- Job: stiffen the thin base tray of a floor cabinet along a pair of levelling feet, so that the feet don't rock in it.
- Datum: the tray's flat underside, midway between its side skirts. The tray is 2 mm steel, 455 wide outside; its skirts hang 56 below the underside, with 2 mm inside bend radii.
- Two round foot bosses, 25 across and 40 long, hang from the underside at ±175 along the row.
- Load per foot: 0.92 kN along the row, acting at the floor 70 below the datum, and 1.3 kN up or down.
- Keep clear: 25 mm holes for floor bolts, centred 38 to one side of the row; spanner flats 50 to 56 below the datum. At the rear row, screw tips reach 6.5 below the datum at ±211, 10 off the row.
- Clean room, 18 to 28 °C. 80 a year.

A foot pushed sideways at the floor levers its boss against the tray, and one 2 mm sheet would flex. The boss needs a second hold lower down, so this is a channel that closes a box with the tray. It is laser-cut and folded from 1.5 mm DC01, which welds to the tray and is powder-coated with it.

The channel is 36 deep. The lower hold then takes 0.92 × 70/36 = 1.8 kN, about 48 MPa of bearing on a 25 mm boss. The boss stands 4 mm out below, which leaves a corner for the weld. Its holes are 25.3.

At 42 wide, the walls pass inside the floor-bolt holes, which begin 25.5 from the row, and the screw tips end up inside the box. The length is 450.4, 0.3 short of each skirt, so the ends can be welded too. The corners next to the tray are clipped by 3 mm to clear its bends and to vent the box.

CAD program (FreeCAD, mm):

```python
"""Cross member. Closes a box with the tray (the plinth) from skirt to skirt; each foot's boss is welded to the tray and to the channel's web. The origin is on the tray's underside."""

import FreeCAD as App
import Part
from FreeCAD import Vector

WIDTH = 455
SHEET = 1.5
CORNER_GAP = 0.3
PLINTH_T = 2
FOOT_XS = (-175, 175)
BOSS_D = 25
CROSS_W, CROSS_H, CORNER_CLIP = 42, 36, 3  # a channel over each pair of feet; clipped corners clear the bends and vent the box


def rounded_bar(length, width, height, radius):
    """Bar along X with its top at z = 0 and its two long bottom edges rounded."""
    bar = Part.makeBox(length, width, height, Vector(-length / 2, -width / 2, -height))
    bottom = [e for e in bar.Edges
              if abs(e.CenterOfMass.x) < 1e-6 and abs(e.CenterOfMass.z + height) < 1e-6]
    return bar.makeFillet(radius, bottom)


reach = WIDTH / 2 - PLINTH_T - CORNER_GAP
outside = rounded_bar(2 * reach, CROSS_W, CROSS_H, 2 * SHEET)
inside = rounded_bar(2 * reach, CROSS_W - 2 * SHEET, CROSS_H - SHEET, SHEET)
member = outside.cut(inside)

corners = [e for e in member.Edges
           if abs(e.CenterOfMass.z) < 1e-6 and abs(abs(e.CenterOfMass.x) - reach) < 1e-6]
member = member.makeChamfer(CORNER_CLIP, corners)

for x in FOOT_XS:
    member = member.cut(Part.makeCylinder((BOSS_D + CORNER_GAP) / 2, SHEET, Vector(x, 0, -CROSS_H)))

result = member
Part.show(result)
```
